Design the latch that holds the cover of an outdoor electricity meter box shut, so that one wire seal or 1/4 inch (6.35 mm) padlock locks it; we build 20,000 boxes a year. From the latch's pivot axis and the cover's face, a fixed steel tab 2 mm thick sticks out 21 mm, its top 9 mm below the axis, from 4 to 48 mm to the right; it has an 18 x 3 mm slot centred 17.5 mm right and 0.5 mm forward, for holding the cover, and an 8 mm seal hole 38 mm right and 12 mm forward. The pivot is 6.2 mm across with 2.2 mm under its head, shared with a wave washer 1.6 mm high when free, and a finger swings the latch up 90 degrees to a 5 mm round stop, 0.9 mm high, 9.5 mm left of the axis and 30 mm above it, pushing with up to 30 N.

One seal must block a latch that swings flat on the cover, so the latch has a bolt for the slot and an ear for the seal hole.

The bolt is an arc about the pivot, from 16 to 25 mm radius, so it swings through the slot along its own curve with about 3 mm spare at each end. If the cover is pulled forward, the bolt meets the slot's front edge after 0.5 mm.

The ear is bent out square and comes to rest on the tab, with its 8 mm hole over the tab's. At 16 mm wide it keeps 4 mm of metal on each side of the hole. Against the open stop, 30 N at its tip gives 30 x 20 / (16 x 1.5² / 6) = 100 MPa at the bend, about half of 304's yield.

Sheet of 1.5 mm leaves 0.7 mm for the washer, which is pressed flat enough to hold the latch by friction. The latch is blanked and bent from stainless 304, because a coating would rub off where it slides.

CAD program (OpenSCAD, mm):

```openscad
// Latch. The bolt swings down through the seal tab; the ear comes to lie on the tab, hole over hole.

$fn = 96;

T = 1.5;  // sheet
R = 1.5;  // inner bend radius
RO = T + R;
TAB_REACH = 21;
SEAL_X = 12;  // one hole through ear and tab, for a wire seal or a 1/4 inch padlock
SEAL_Z = 12;
SEAL_D = 8;
LATCH_DROP = 9;
LATCH_R = 7;
EAR_W = 16;
BOLT_IN = 16;  // the latch's curved bolt
BOLT_OUT = 25;
BOLT_SWEEP = 75;
PIVOT_X = -26;
EAR_X = SEAL_X - PIVOT_X;
RIVET_SHOULDER = 6.2;
CORNER_R = 3;
INNER_CORNER_R = 1;
eps = 0.01;

// Section of the flange: a short lap into the plate, the bend and the wall.
module flange_section(height) {
    translate([-1, 0]) square([1 + eps, T]);
    intersection() {
        translate([0, RO]) difference() {
            circle(RO);
            circle(R);
        }
        square(RO);
    }
    translate([R, RO]) square([T, height - RO]);
}

// A flange along x, bent up from the edge of a plate that lies toward -y; its top corners are round.
module flange(length, height) {
    intersection() {
        rotate([90, 0, 90])
            linear_extrude(length + 2 * eps, center = true)
                flange_section(height);
        rotate([90, 0, 0])
            linear_extrude(4 * RO, center = true)
                hull() {
                    translate([-length / 2, -1]) square([length, 1 + height - CORNER_R]);
                    for (side = [-1, 1])
                        translate([side * (length / 2 - CORNER_R), height - CORNER_R])
                            circle(CORNER_R);
                }
    }
}

module bolt() {
    offset(r = CORNER_R) offset(delta = -CORNER_R)
        intersection() {
            difference() {
                circle(BOLT_OUT);
                circle(BOLT_IN);
            }
            polygon([
                [0, 0],
                4 * BOLT_OUT * [cos(BOLT_SWEEP), -sin(BOLT_SWEEP)],
                [4 * BOLT_OUT, 0]
            ]);
        }
}

module arm() {
    length = EAR_X + EAR_W / 2;
    width = LATCH_R + LATCH_DROP - RO;
    translate([0, RO - LATCH_DROP]) hull() {
        square([length, width - CORNER_R]);
        square([length - CORNER_R, width]);
        translate([length - CORNER_R, width - CORNER_R]) circle(CORNER_R);
    }
}

// The latch without its ear, about the pivot.
module latch_plate() {
    offset(r = -INNER_CORNER_R) offset(delta = INNER_CORNER_R) {
        bolt();
        arm();
        circle(LATCH_R);
    }
}

module latch() {
    difference() {
        union() {
            linear_extrude(T) latch_plate();
            translate([EAR_X, RO - LATCH_DROP, 0])
                rotate([0, 0, 180])
                    flange(EAR_W, TAB_REACH);
        }
        translate([0, 0, -eps])
            cylinder(r = RIVET_SHOULDER / 2 + 0.1, h = T + 2 * eps);
        translate([EAR_X, -LATCH_DROP + T / 2, SEAL_Z])
            rotate([90, 0, 0])
                cylinder(d = SEAL_D, h = 2 * T, center = true);
    }
}

latch();
```
